A toy's cross axle is a thin-walled plastic tube, 6.0 mm outside with a 0.25 mm wall. Two of these pieces carry it, each at the end of a frame straw that meets the axle at a right angle.

Requirements, measured from the axle's axis:
- Grip the axle without play, yet let a firm push by hand slide it lengthwise to centre it. It may enter from either side.
- Hold the frame straw, 5.5 mm bore, whose end lies 5.2 mm from the axis. The straw's line may lie up to 1 mm to one side of the piece's middle.
- Offer a flat face to a loose spacer tube, 7.5 mm outside and 6.5 mm inside, round the axle.
- Take 22 N along the frame straw.
- No glue or screws; dry rooms, storage at 50 °C.
- 600 a year.

The axle must be gripped but still slide, so the bore doesn't clamp it all round. It is 6.4 mm, with three ribs whose crests lie on 5.7 mm and dent the tube by 0.15 mm. Each rib slopes at both ends, so the axle enters from either side.

The ring is 9 mm outside and 4 mm wide. With 0.3 mm chamfers at the bore, its flat face starts at 7.0 mm, inside the spacer's outer edge.

A 10 mm peg with two barbs holds the straw; its grip at 22 N is to be tested. Its axis lies 0.4 mm off the ring's middle, and its underside is flat and flush with the ring. So the piece prints lying down, with layers along the peg.

At 22 N the ring's wall opposite the peg sees about 0.318 × 22 × 3.85 / 1.13 = 24 MPa, roughly half of PETG's yield. PETG also creeps less than PLA at 50 °C.

CAD program (FreeCAD, mm):

```python
"""Tight eye."""

import FreeCAD as App
import Part
from FreeCAD import Vector

STRAW_D = 6
STRAW_WALL = 0.25
STRAW_BORE = STRAW_D - 2 * STRAW_WALL
PEG_D = STRAW_BORE + 0.1  # it stretches the straw's cut end 1.8%
BARB_D = STRAW_BORE + 0.25  # 4.5% at a crest only, half of where PP yields; a peg 0.15 small still grips a bore 0.05 large
PEG_FLAT = 2.4  # from the axis to the flat that a peg is printed on
FLAT_GAIN = 0.05  # such a peg is this much thicker, to have the girth of a round one (17.6 and 18.0 in a bore of 17.3)
BARB_H = 0.25  # of its square back, behind which the straw closes in
BARB_LAND = 0.4  # one bead, so that the crest prints to size
BARB_RAMP = 1
BARB_RELIEF = 0.8
FIRST_BARB = 3.5  # from the straw's end
PEG_L = 10  # to the lead-in at its tip
RING_D = 9
RING_W = 4
RUNNING_PLAY = 0.3
RING_BORE = PEG_D + 2 * STRAW_WALL + RUNNING_PLAY  # 6.4, clear of the 6.0 axle; the ribs do the gripping
LEAD_IN = 0.3
NECK = 5.2  # from a ring's axis to the shoulder that its straw stops on
PEG_RISE = PEG_FLAT - RING_W / 2  # a peg lies this far outboard of its ring's middle, so that its flat is narrow
EYE_RIBS = 3  # they take up the axle's play, and let a push by hand slide it to the middle
RIB_D = STRAW_D - 0.3  # over the crests of the ribs, which dent the axle
RIB_L = 1.2  # of a crest
RIB_ARC = 24
TIP_D = RIB_D - 2 * STRAW_WALL  # 5.2, so that the peg's tip enters the straw's 5.5 bore freely

ORIGIN = Vector(0, 0, 0)
Y_AXIS = Vector(0, 1, 0)
Z_AXIS = Vector(0, 0, 1)


def revolved(outline, angle=360):
    """The solid that an outline of (radius, z) points sweeps about z, starting from the XZ plane."""
    points = [Vector(r, 0, z) for r, z in outline]
    return Part.Face(Part.makePolygon(points + points[:1])).revolve(ORIGIN, Z_AXIS, angle)


def round_peg(length, first_barb=None, gain=0):
    """A peg along z, from the straw's end at z = 0, with a barb at its tip and, if given, another at first_barb."""
    shank, crest, tip = (PEG_D + gain) / 2, (BARB_D + gain) / 2, TIP_D / 2
    root = crest - BARB_H
    last_barb = length - BARB_RAMP - BARB_LAND
    backs = [first_barb, last_barb] if first_barb else [last_barb]
    outline = [(0, 0), (shank, 0), (shank, backs[0] - BARB_RELIEF)]
    for z in backs:
        outline += [(root, z), (crest, z), (crest, z + BARB_LAND), (tip if z == last_barb else root, z + BARB_LAND + BARB_RAMP)]
    outline += [(tip - LEAD_IN, length + LEAD_IN), (0, length + LEAD_IN)]
    return revolved(outline)


def flat_peg(neck):
    """A neck along x with a peg beyond it, flat underneath so that it lies on the printer's bed."""
    barbed = round_peg(PEG_L, FIRST_BARB, FLAT_GAIN)
    peg = barbed.rotated(ORIGIN, Y_AXIS, 90).translated(Vector(neck, 0, 0))
    below = Part.makeBox(neck + 2 * PEG_L, 2 * STRAW_D, STRAW_D, Vector(0, -STRAW_D, -PEG_FLAT - STRAW_D))
    block = Part.makeBox(neck, STRAW_D, RING_W, Vector(0, -STRAW_D / 2, -PEG_FLAT))
    return peg.cut(below).fuse(block).removeSplitter()


def grip_rib(barbed):
    """One rib of a tight bore, with a lead-in at each end; a barbed one has a square back toward +z."""
    root, crest, half = RING_BORE / 2 + LEAD_IN, RIB_D / 2, RING_W / 2 - LEAD_IN
    outline = [(root, -half), (root, RIB_L / 2 if barbed else half), (crest, RIB_L / 2), (crest, -RIB_L / 2)]
    return revolved(outline, RIB_ARC)


peg_angles = [0]
ribs = EYE_RIBS
barbed = False

peg, rib = flat_peg(NECK), grip_rib(barbed)
ring = Part.makeCylinder(RING_D / 2, RING_W, Vector(0, 0, -RING_W / 2))
ring = ring.multiFuse([peg.rotated(ORIGIN, Z_AXIS, angle).translated(Vector(0, 0, PEG_RISE)) for angle in peg_angles])
ring = ring.removeSplitter()
ring = ring.cut(Part.makeCylinder(RING_BORE / 2, 2 * RING_W, Vector(0, 0, -RING_W)))
mouths = [e for e in ring.Edges if isinstance(e.Curve, Part.Circle) and abs(e.Curve.Radius - RING_BORE / 2) < 0.01]
ring = ring.makeChamfer(LEAD_IN, mouths)
start_angle = 180 / ribs - RIB_ARC / 2
ring = ring.multiFuse([rib.rotated(ORIGIN, Z_AXIS, start_angle + i * 360 / ribs) for i in range(ribs)])

result = ring.removeSplitter()
Part.show(result)
```
